The dark visor of a toy robot closes the eye window of its helmet, hides the parts behind it and lets through both the glow of the eyes and a 38 kHz infrared signal. Measured from the middle of the window's lower edge, the window is 15.6 mm high in the middle. Its upper corners lie 24.2 mm to each side and 16.9 mm up, its lower corners 21.8 mm to each side and 3.6 mm up. On each side the upper edge steps up to 16.7 mm between 7.3 and 11.3 mm from the middle, and is back at 15.9 mm by 12 mm. These sizes hold 7 mm in front of the plane on which the helmet parts; from there forward every edge leans in by 0.6 degrees, so at the wall the window is up to 0.2 mm smaller on every side. The helmet wall is 1.5 mm thick and curves at a radius of roughly 29 mm. Above the middle of the window it bulges into a hollow crest, about 10 mm wide inside, whose front wall lies 1.8 mm further forward. An eye mask with the same curve is glued behind the visor, its front 3 mm below the helmet's outer face, and the receiver looks out 8.4 mm above the datum. The visor goes in from inside the helmet and must not come out forwards under a 90 N pull; 100,000 are needed a year.

Smoked polycarbonate looks black, takes knocks and passes infrared if the dye is chosen for it. It is injection moulded to the helmet's curve, so the mask can lie flat against its back.

The body fills the window with 0.1 mm of play all round. Its face sits 0.4 mm below the helmet's, which keeps it from being scraped on the floor. The back is 2.9 mm below the helmet's face, so the visible part is 2.5 mm thick and leaves 0.1 mm for the glue of the mask.

A flange along the top and bottom reaches behind the helmet wall and stops the visor from coming out. It is 1.3 mm thick: it starts 0.1 mm behind the 1.5 mm wall and ends flush with the back. In the middle 10 mm of the top, under the hollow crest, the wall is about 1.9 mm away, so there the flange holds only on either side of the crest. A push inward rests on the glue alone. The gate lies on this flange, where nobody sees its mark.

The model, in build123d:

```python
"""Visor. Z is up, the robot faces -y, and the helmet parts on y = 0. The datum, the middle of the window's lower edge, is at x = 0, z = 173.6."""

import functools
import math
from bisect import bisect
from itertools import accumulate
from build123d import *

FRONT, REAR = -1, 1  # the two sides of a parting
WALL = 1.5
DRAFT = 0.8  # degrees, as are the next two; tilts the helmet's rows toward its top and bottom
PIN_DRAFT = 0.6  # edges of the window and of the visor's body
SHELL_DRAFT = 1.5
FAR = 60  # a length that reaches out of any shell
PLAY = 0.1
ARC = True
HEAD = ((164, -12, 12, 19.5, 10, 2.3), (165.7, -16, 16, 23.3, 15, 2.3), (169, -19.2, 19.2, 26, 20, 2.3), (174, -22.4, 22.4, 28, 24, 2.25),
        (181, -26, 26, 29, 27, 2.2), (188, -28.3, 28.3, 29.4, 28.4, 2.2), (194, -28.6, 28.6, 29.4, 28.4, 2.2), (200, -27.5, 27.5, 28.2, 26.9, 2.2),
        (205.5, -25, 25, 25.6, 24, 2.2), (210, -21.3, 21.3, 21.8, 20.2, 2.15), (214, -15.7, 15.7, 16, 14.8, 2.1), (216.4, -9.3, 9.3, 9.4, 8.8, 2), (217.4, -3, 3, 3, 2.8, 2))
NECK_DEPTH = 7  # from the parting to where the window has the sizes of VISOR; it narrows from there forward
VISOR = ((0, 189.2), (6.6, 189.2), (7.3, 190.3), (11.3, 190.3), (12, 189.5), (24.2, 190.5), (21.8, 177.2), (11, 174.5, ARC), (0, 173.6))
VISOR_FLANGE = ((0, 192), (19, 192), (15.5, 174), (8, 172.6, ARC), (0, 172.2))
VISOR_SUNK, VISOR_BACK, VISOR_ENDS = 0.4, 2.9, 11.5


def slope(degrees):
    return math.tan(math.radians(degrees))


def polar(r, degrees, origin=(0, 0)):
    return origin[0] + r * math.cos(math.radians(degrees)), origin[1] + r * math.sin(math.radians(degrees))


def flipped(points):
    return [(-p[0], *p[1:]) for p in points]


def whole(half):
    """A symmetric outline from its half, which begins and ends on x = 0."""
    back = flipped(half[-2:0:-1])
    if len(half[-2]) > 2 and abs(half[-2][1] - half[-1][1]) < 2:  # a shallow arc runs on through the middle
        return [*half[:-2], (*half[-1], ARC), *back[1:]]
    return [*half, *back]


def grown(outline, by):
    """The outline with each side moved outward."""
    points = [Vector(*p[:2]) for p in outline]
    sense = math.copysign(1, sum(a.cross(b).Z for a, b in zip(points, points[1:] + points[:1])))
    out = []
    for k, p in enumerate(points):
        a, b = (p - points[k - 1]).normalized(), (points[(k + 1) % len(points)] - p).normalized()
        moved = p + Vector(a.Y + b.Y, -a.X - b.X) * (sense * by / (1 + a.dot(b)))
        out.append((moved.X, moved.Y, *outline[k][2:]))
    return out


def contour(outline, plane=Plane.XY):
    """A closed wire of lines and arcs."""
    points, edges = [plane.from_local_coords(p[:2]) for p in outline], []
    for k, corner in enumerate(outline):
        after = (k + 1) % len(outline)
        if len(corner) > 2:
            edges.append(Edge.make_three_point_arc(points[k - 1], points[k], points[after]))
        elif len(outline[after]) == 2:
            edges.append(Edge.make_line(points[k], points[after]))
    return Wire(edges)


def slab(outline, start, end, draft=0, plane=None):
    """A prism that leans in by draft from start to end: along Y on an outline in XZ, or along the normal of the plane given."""
    first, last = (plane.offset(v) if plane else Plane.XZ.offset(-v) for v in (start, end))
    if not draft:
        return Solid.extrude(Face(contour(outline, first)), last.origin - first.origin)
    return Solid.make_loft([contour(outline, first), contour(grown(outline, -abs(end - start) * slope(draft)), last)], ruled=True)


def flowing(rows, count):
    """Rows at even steps, on curves that pass through the given ones and never overshoot them."""
    steps = [math.hypot(b[0] - a[0], max(abs(v - u) for u, v in zip(a[1:5], b[1:5]))) for a, b in zip(rows, rows[1:])]
    rates = [[(v - u) / h for u, v in zip(a, b)] for a, b, h in zip(rows, rows[1:], steps)]
    slopes = [rates[0], *([2 * p * q / (p + q) if p * q > 0 else 0 for p, q in zip(a, b)] for a, b in zip(rates, rates[1:])), rates[-1]]
    run, out = [0, *accumulate(steps)], []
    for i in range(count):
        k = min(bisect(run, s := run[-1] * i / (count - 1)), len(steps)) - 1
        t, h = (s - run[k]) / steps[k], steps[k]
        out.append([(1 + 2 * t) * (1 - t) ** 2 * a + t * (1 - t) ** 2 * h * p + t * t * (3 - 2 * t) * b + t * t * (t - 1) * h * q
                    for a, b, p, q in zip(rows[k], rows[k + 1], slopes[k], slopes[k + 1])])
    return out


def inner_rows(rows, inset, open_ends):
    """The rows of the surface that lies inset inside these: a ball of that radius is rolled along each profile."""
    heights = [r[0] for r in rows]

    def row_at(z):
        k = min(max(bisect(heights, z), 1), len(rows) - 1)
        t = min(max((z - heights[k - 1]) / (heights[k] - heights[k - 1]), 0), 1)
        return [a + (b - a) * t for a, b in zip(rows[k - 1], rows[k])]

    low, high = heights[0] + (-1 if "bottom" in open_ends else inset), heights[-1] - (-1 if "top" in open_ends else inset)
    pick, out = (min if inset > 0 else max), []
    for z in (low + (h - heights[0]) * (high - low) / (heights[-1] - heights[0]) for h in heights):
        ball = [(row_at(z + dz), dr) for dr, dz in (polar(inset, a) for a in range(-90, 91, 6))]
        x0, x1, front, rear = (way * pick(way * r[i] - dr for r, dr in ball) for i, way in ((1, -1), (2, 1), (3, 1), (4, 1)))
        if x1 - x0 > 1.5 and min(front, rear) > 0.5:
            out.append([z, x0, x1, front, rear, *row_at(z)[5:]])
    return out


def section(row, side, past, lean, tilt):
    """One row as a wire. It leans in from the parting by lean and rises by tilt, which is the draft."""
    z, x0, x1, front, rear, full, keel, egg = row
    middle, half, edges = (x0 + x1) / 2, (x1 - x0) / 2, []
    for way in [side] if side else [FRONT, REAR]:
        deep = (front if way == FRONT else rear) + past

        def point(degrees):
            c, s = polar(1, degrees)
            c, s = (v / (abs(c) ** full + abs(s) ** full) ** (1 / full) for v in (c, s))
            y = deep * s * (1 - keel * (way == FRONT) * abs(c) ** 1.3) * (1 + egg * c) - past
            return Vector(middle + (half - min(lean * deep, half / 2) * s) * c, way * y, z + tilt * y)

        points = [point(k * 180 / 14) for k in range(15)]
        ways = [(point(0.1) - points[0]) * (1800 / 14), (points[-1] - point(179.9)) * (1800 / 14)]
        edges.append(Edge.make_spline(points, ways, parameters=list(range(15)), scale=False))
    return Wire([*edges, Edge.make_line(points[-1], points[0])] if side else edges)


@functools.cache
def skin(rows, side, inset=0, open_ends=""):
    """The smooth body through the rows, on one side of the parting or (side 0) on both. With inset it is smaller all round, and runs past the parting and past its open ends."""
    fine = flowing([(*r, 0, 0)[:8] for r in rows], 120)
    count = min(max(2 * len(rows), 8), 30)
    rows = flowing(inner_rows(fine, inset, open_ends) if inset else fine, count)
    wires = []
    for k, row in enumerate(rows):
        a, b = rows[max(k - 1, 0)], rows[min(k + 1, count - 1)]
        steep = min(math.hypot(1, max(abs(b[1] - a[1]), abs(b[2] - a[2])) / (b[0] - a[0])), 3)
        t = k / (count - 1)
        tilt = slope(DRAFT) * ((1 - t) * ("bottom" not in open_ends) - t * ("top" not in open_ends))
        wires.append(section(row, side, 0.5 * bool(inset and side), slope(SHELL_DRAFT) * steep * bool(side), tilt * bool(side)))
    return Solid.make_loft(wires)


with BuildPart() as flange:
    add(slab(whole(VISOR_FLANGE), 0, -FAR))
    add(skin(HEAD, FRONT, WALL + PLAY), mode=Mode.INTERSECT)
with BuildPart() as visor:
    add(slab(grown(whole(VISOR), -PLAY - (VISOR_ENDS - NECK_DEPTH) * slope(PIN_DRAFT)), -VISOR_ENDS, -FAR, PIN_DRAFT))
    add(skin(HEAD, FRONT, VISOR_SUNK), mode=Mode.INTERSECT)
    add(flange.part)
    add(skin(HEAD, FRONT, VISOR_BACK), mode=Mode.SUBTRACT)

result = visor.part
```
